On top of a drone's tower sits a ball joint, through which the craft pushes on a set of rollers. This part carries the joint.

Datum: the part's underside, on the tower's axis.
- It rests on four M3 hexagon posts, 38.5 mm out, at the nose, the tail and both sides.
- The joint's cup has a 12.5 mm round shank, 22 mm long. Its shoulder sits 17.5 mm up, and its lower end must drain freely below this part. The cup must not turn.
- Two guide forks stand fore and aft on a face 3 mm up. Each has a foot from 23 to 35 mm out and 28 mm wide, with M2 screws 32 mm out and 10 mm to each side.
- The worst push is 28 N straight down, with knocks from the side.
- Conditions are wet. Make 25 a year.

The load comes in at the middle and leaves at four points, so the plan is a diamond with a post at each tip. A 72 × 29 mm pad across it seats the forks. At 3 mm thick, 28 N bends the plate with about 3 MPa, worst beside the column on a line parallel to the diamond's edge, with two posts beyond it. PETG bears over 40 MPa.

The cup's shank stands in a 17 mm column with a 12.8 mm bore, which leaves 2.1 mm of wall. Two crossed ribs, 9 mm high, take side knocks from the column into the plate. The bore goes right through, so the shank's end comes out 4.5 mm below and drains there. A small cross screw through the column's wall stops the cup turning or lifting.

Printing it solid in PETG, flat on its underside, keeps the bore upright and round. Holes for brass inserts take the forks' M2 screws.

The model, in FreeCAD:

```python
"""Deck."""

import math
import FreeCAD as App
import Part
from FreeCAD import Vector

M3_CLEAR = 3.4
ST22_CLEAR = 2.5
M2_INSERT = 3
LEAD_IN, PRINT_PLAY = 0.4, 0.3
DECK_POST_R = 38.5
DECK_T = 3
DECK_TIP_R, DECK_PAD_W = 3.6, 29
COLUMN_D, COLUMN_H, COLUMN_RIB, COLUMN_BOLT_Z, COLUMN_BOLT_TURN = 17, 14.5, (5, 9, 2), 6.5, -45
SHANK_D = 12.5
SHANK_PLAY = PRINT_PLAY
FORK_X = 23
FORK_FOOT = 12
FORK_SCREW = (32, 10)
SIGNS = ((-1, -1), (1, -1), (1, 1), (-1, 1))


def corners(x, y):
    return [(sx * x, sy * y) for sx, sy in SIGNS]


def rounded_plate(length, width, radius):
    plate = Part.makeBox(length, width, DECK_T, Vector(-length / 2, -width / 2, 0))
    uprights = [e for e in plate.Edges if abs(e.CenterOfMass.z - DECK_T / 2) < 0.01]
    return plate.makeFillet(radius, uprights)


reach, height, thick = COLUMN_RIB
top = DECK_T + COLUMN_H
bore_r = (SHANK_D + SHANK_PLAY) / 2

side = DECK_POST_R * math.sqrt(2) + 2 * DECK_TIP_R
diamond = rounded_plate(side, side, DECK_TIP_R).rotated(Vector(0, 0, 0), Vector(0, 0, 1), 45)
pad = rounded_plate(2 * (FORK_X + FORK_FOOT + 1), DECK_PAD_W, 2)
column = Part.makeCylinder(COLUMN_D / 2, top)

foot_x = COLUMN_D / 2 + reach
head_x = COLUMN_D / 2 - 0.3
profile = Part.makePolygon([
    Vector(-foot_x, -thick / 2, DECK_T),
    Vector(foot_x, -thick / 2, DECK_T),
    Vector(head_x, -thick / 2, DECK_T + height),
    Vector(-head_x, -thick / 2, DECK_T + height),
    Vector(-foot_x, -thick / 2, DECK_T),
])
rib_x = Part.Face(profile).extrude(Vector(0, thick, 0))
rib_y = rib_x.rotated(Vector(0, 0, 0), Vector(0, 0, 1), 90)

deck = diamond.multiFuse([pad, column, rib_x, rib_y]).removeSplitter()
deck = deck.cut(Part.makeCylinder(bore_r, top + 2, Vector(0, 0, -1)))

bore_rim = [
    e for e in deck.Edges
    if isinstance(e.Curve, Part.Circle)
    and abs(e.Curve.Radius - bore_r) < 0.01
    and abs(e.Curve.Center.z - top) < 0.01
]
deck = deck.makeChamfer(LEAD_IN, bore_rim)

holes = []
for x, y in ((DECK_POST_R, 0), (0, DECK_POST_R), (-DECK_POST_R, 0), (0, -DECK_POST_R)):
    holes.append(Part.makeCylinder(M3_CLEAR / 2, DECK_T + 2, Vector(x, y, -1)))
for x, y in corners(*FORK_SCREW):
    holes.append(Part.makeCylinder(M2_INSERT / 2, DECK_T + 2, Vector(x, y, -1)))
for hole in holes:
    deck = deck.cut(hole)

turn = math.radians(COLUMN_BOLT_TURN)
outward = Vector(math.cos(turn), math.sin(turn), 0)
bolt = outward * (COLUMN_D / 2 - 0.3) + Vector(0, 0, DECK_T + COLUMN_BOLT_Z)
deck = deck.cut(Part.makeCylinder(2.4, 1, bolt, outward))
deck = deck.cut(Part.makeCylinder(ST22_CLEAR / 2, 4, bolt, outward * -1))

result = deck
Part.show(result)
```
